Design the bottom plate of the box beam that carries a tracked demolition machine. The beam's side walls stand on it with their outer faces 300 mm from the centreline, their inner faces at 285 mm, and its end plates are 1,285 mm from the middle. Cross walls stand inside from 290 mm fore and aft of the middle. A valve block 110 mm long and 370 mm wide, centred 170 mm ahead of the middle, must go in and out from below, and the opening gets a removable cover. As the beam bends, the plate carries up to 140 kN along its length. It runs low over wet rubble; 80 are made a year.

This plate is the beam's lower flange and its service hatch at once. I make it 2,570 × 624 mm, so that it stands 12 mm outside each wall and leaves a ledge for a fillet weld.

The window is 500 × 400 mm. The valve passes with 15 mm to spare at each end of its 370 mm, and the window stays 40 mm short of the cross walls. Its corners have a radius of 40 mm, since the lengthwise force has to flow round them.

Four M10 threads for the cover lie 28 mm outside the window's long edges, clear of the walls. Across one pair, (624 − 400 − 20) × 10 = 2,040 mm² remain, so 140 kN gives 69 MPa. Laser-cut S355, 10 mm thick, is enough, and holds a full diameter of thread.

The model, in OpenSCAD:

```openscad
// Spine floor.

$fn = 96;

eps = 0.1;

SPINE_X = 1285;
SPINE_HALF = 300;
SPINE_FLOOR_T = 10;
LAND = 12;  // room for a fillet weld beside a plate
BELLY_WINDOW = [-250, 250, -200, 200, 40];  // x0, x1, y0, y1, corner radius
BELLY_BOLTS = grid([-200, 200], [-228, 228]);

function grid(xs, ys) = [for (x = xs, y = ys) [x, y]];

module rounded(x0, x1, y0, y1, radius) {
    translate([x0 + radius, y0 + radius])
        offset(r = radius)
            square([x1 - x0 - 2 * radius, y1 - y0 - 2 * radius]);
}

// Holes right through the floor.
module holes(diameter, points) {
    for (point = points)
        translate([point[0], point[1], -eps])
            cylinder(d = diameter, h = SPINE_FLOOR_T + 2 * eps);
}

module window(corners) {
    translate([0, 0, -eps])
        linear_extrude(SPINE_FLOOR_T + 2 * eps)
            rounded(corners[0], corners[1], corners[2], corners[3], corners[4]);
}

module plate() {
    difference() {
        translate([-SPINE_X, -SPINE_HALF - LAND, 0])
            cube([2 * SPINE_X, 2 * (SPINE_HALF + LAND), SPINE_FLOOR_T]);
        window(BELLY_WINDOW);
        holes(10, BELLY_BOLTS);
    }
}

plate();
```
